A table slide with 300 mm of travel needs something solid to meet its two shock absorbers. This piece hangs under the moving saddle.

From the saddle's underside (z = 0) and the rail's middle (x = 0): two M4 screws come down through the saddle at x 29.5, 17 mm apart along the travel. The absorbers' 3 mm rods face each other at x 29.5, z −10.5, with their tips 330 mm apart. Each must be met 1 mm beyond the travel. The piece moves between the rail's carriage, which reaches x 22, and the edge of the deck's slot at x 37. The bed lies at z −28.5.

A loaded table brings 4.9 J into a 7 mm stroke; an absorber never pushes with more than 1.6 kN. 400 a year.

The tips fix the length: 330 less 300 of travel and 1 mm at each end leaves 28 mm. The gap beside the rail is 15 mm, so I make the block 12 mm wide with 1.5 mm free on each side. At 16 mm high it reaches 4 mm below the rod's lower edge.

It is a plain block, milled from 6061-T6 bar. On the 3 mm rod, 1.6 kN gives 226 MPa, below the alloy's yield of about 275. The mean push is only 4.9 J / 7 mm = 700 N.

That 1.6 kN acts 10.5 mm below the saddle and tips the block with 16.8 N m. The farther screw, 22.5 mm from the edge it tips on, takes about 700 N, which an M4 holds easily. Both threads go right through, so they can be tapped in one pass.

The part in OpenSCAD (millimetres):

```openscad
// Y striker. Its x = 0 is the line of its two screws, 29.5 from the rail's middle; z = 0 is the saddle's underside.

$fn = 96;

STRIKER_L = 28;
STRIKER_W = 12;
STRIKER_SCREW = 8.5;
Y_STRIKER_H = 16;
SCREW_D = 4;
eps = 0.01;

difference() {
    translate([-STRIKER_W / 2, -STRIKER_L / 2, -Y_STRIKER_H])
        cube([STRIKER_W, STRIKER_L, Y_STRIKER_H]);

    for (y = [-STRIKER_SCREW, STRIKER_SCREW])
        translate([0, y, -Y_STRIKER_H - eps])
            cylinder(d = SCREW_D, h = Y_STRIKER_H + 2 * eps);
}
```
